The rear wall of a mower's electrical box closes the space between two end walls 867 mm apart and carries the outside controls. Datum is the middle of its lower edge, level with the floor's underside: the lid's rear lip hangs over the wall from 160 to 185 mm up and takes M5 screws 171 mm up, 330 mm either side; batteries fill the inside up to 181 mm either side of the middle and 169 mm high, and lean on the wall through foam with 170 N on a steep bank. Stop button (40 mm head), key switch, voltmeter and antenna all have 22 mm bodies reaching 42 mm inward, other units stand up to 70 mm above the floor, the radio receiver is on the right, gloved hands must find the stop, and 200 boxes are built a year.

The wall needs no folds of its own, because floor and ends meet it at the edges. It is a flat laser-cut plate of 1.9 mm DC01, 867 × 183 mm, welded in. It ends 2 mm below the lid.

All four control holes, 22.3 mm, lie on one line 130 mm up. There the stop button's head ends 10 mm under the lid's lip, and the bodies pass above the units on the floor.

Batteries take up the middle, so the controls go to the sides. The stop is outermost on the left, 385 mm from the middle, with the key at 320 and the voltmeter at 260. About 30 mm lie free between stop and key, so a glove can strike one without the other. The antenna sits alone on the right at 205 mm, near the receiver and just clear of the batteries.

Two 6.4 mm holes take pressed-in M5 nuts for the lid's screws.

The part in FreeCAD (millimetres):

```python
"""Box back, drawn flat: x to the mower's left, y up from the ground, z into the box. The middle of the lower edge is at (0, 255)."""

import FreeCAD as App
import Part
from FreeCAD import Vector

T_PANEL = 1.52
T_BOX = 1.9
CLINCH = {4: (5.4, 7.9, 2), 5: (6.4, 8.7, 2), 6: (8.7, 11, 4)}  # self-clinching nuts: hole, body, height
BAY = 437  # half the width between the mower's side plates; a shim (T_PANEL) and the box's end wall (T_BOX) lie inside each
BOX_Z = (255, 495)
LID_EAVE_Z = 440
BOX_HALF = BAY - T_PANEL - T_BOX
LID_REAR_SCREWS = [(-330, 426), (330, 426)]
CLINCH_HOLE = CLINCH[5][0]
PANEL_Z, PANEL_X, PANEL_HOLE = 385, {"Stop button": 385, "Key switch": 320, "Voltmeter": 260, "Antenna": -205}, 22.3  # 22 mm panel units

back = Part.makeBox(2 * BOX_HALF, LID_EAVE_Z - 2 - BOX_Z[0], T_BOX, Vector(-BOX_HALF, BOX_Z[0], 0))
holes = [Part.makeCylinder(CLINCH_HOLE / 2, T_BOX + 2, Vector(x, y, -1)) for x, y in LID_REAR_SCREWS]
holes += [Part.makeCylinder(PANEL_HOLE / 2, T_BOX + 2, Vector(x, PANEL_Z, -1)) for x in PANEL_X.values()]
back = back.cut(holes)

result = back
Part.show(result)
```
